Each leg of a small delivery drone ends in a hollow plastic post, 11 mm outside, whose end face stands 4 mm above the ground. The bore is 7.4 mm at the mouth and narrows by 0.02 mm in diameter for each millimetre upward. A soft foot must close this end, grip hard floors and wet grass, and stay in when the craft is dragged, yet pull out by hand, because the leg's screw is reached up the bore. A hard landing presses it with 54 N. It lives outdoors in sun and rain. Yearly need: 4,000.

EPDM stands sun and water and stays soft in the cold, so the foot is press moulded from it in one piece, parted at the shoulder.

The pad is as wide as the post, 11 mm, and fills the 4 mm to the ground. Its lower edge is rounded to 3.5 mm, so it slides over stubble instead of catching. The post's end bears on it over a ring of about 52 mm², so a landing of 54 N brings 1.0 MPa there.

A stem 6 mm long holds it in the bore. Two barbs stand 0.3 mm proud all round, about 8.0 mm across in a 7.4 mm hole. Their upper faces slope gently for pushing in, and their lower faces are steep to resist pulling out. The stem is hollow, 3.0 to 3.4 mm inside, so the barbs can give way as they enter and the foot still comes out by hand.

The part in build123d (millimetres):

```python
"""Foot."""

import math
from build123d import *

DRAFT = 1  # degrees; the post's bore tapers at 0.6 of this a side
SLOPE = math.tan(math.radians(DRAFT))
POST_D = 11
POST_BORE = 6.2
POST_SEAT = 59.5
FOOT_H, FOOT_STEM, FOOT_GRIP, FOOT_BARBS = 4, 6, 0.3, (1, 3.5)

mouth = POST_BORE / 2 + (POST_SEAT - FOOT_H) * SLOPE * 0.6
with BuildPart() as foot:
    with BuildSketch(Plane.XZ) as half:
        barbs = [(mouth + r, FOOT_H + z + rise) for z in FOOT_BARBS for r, rise in ((0, 0), (FOOT_GRIP, 0.3), (FOOT_GRIP, 0.8), (0, 1.8))]
        Polygon((0, 0), (POST_D / 2, 0), (POST_D / 2, FOOT_H), (mouth, FOOT_H), *barbs,
                (mouth - 0.5, FOOT_H + FOOT_STEM), (1.7, FOOT_H + FOOT_STEM), (1.5, FOOT_H), (0, FOOT_H), align=None)
        fillet(half.vertices().group_by(Axis.Y)[0].sort_by(Axis.X)[-1], FOOT_H - 0.5)
    revolve(axis=Axis.Z)

result = foot.part
```
